The plastic chest of a figure-shaped robot needs one firm point at the top. Design the piece that gives it, standing out from the steel crossbar in the shoulders.

Take the neck's axis as datum. The crossbar is a 30 mm square tube, its front face 15 mm ahead of the axis and its top 1,211 mm above the floor; you may weld to it. The chest brings a bracket, 24 mm wide and 2 mm thick, that must lie level at 1,211. It has a slot for an M5 screw, centred 52 mm ahead of the axis.

The fitter works from above, past a round flange of 84 mm diameter on the same axis, 140 mm higher up. The chest's inner wall is about 100 mm ahead.

Expect a guest's push of 70 N, in any direction; by then the robot itself starts to tip. 200 a year, indoors.

A flat tongue does this job, laser-cut from 6 mm S235 and welded to the tube's front with its top flush at 1,211 mm. The bracket then lies level on it.

It is 24 mm wide like the bracket and ends in a half circle round the screw, 64 mm ahead of the axis, well short of the chest's wall. If the whole 70 N presses down at the screw, 37 mm from the weld, the root sees 2.6 N m over 144 mm³, or 18 MPa.

The thickness is set by the thread. An M5 tapped straight into 6 mm of steel has more than one diameter of engagement, so no nut has to be held inside the closed chest. The screw stands 10 mm outside the flange above it, and a long key reaches it straight down.

The part in OpenSCAD (millimetres):

```openscad
// Chest tab. Welded on the crossbar's front; its screw is reached from above, past the head flange.

$fn = 96;

FLANGE = 6;
TUBE = 30;
CHEST_WIDTH = 24;
CHEST_SCREW_Y = -52;

module holes(spots, diameter) {
    for (spot = spots)
        translate(spot) circle(d = diameter);
}

linear_extrude(FLANGE)
    difference() {
        union() {
            translate([-CHEST_WIDTH / 2, CHEST_SCREW_Y])
                square([CHEST_WIDTH, -CHEST_SCREW_Y - TUBE / 2]);
            translate([0, CHEST_SCREW_Y])
                circle(d = CHEST_WIDTH);
        }
        holes([[0, CHEST_SCREW_Y]], 5);
    }
```
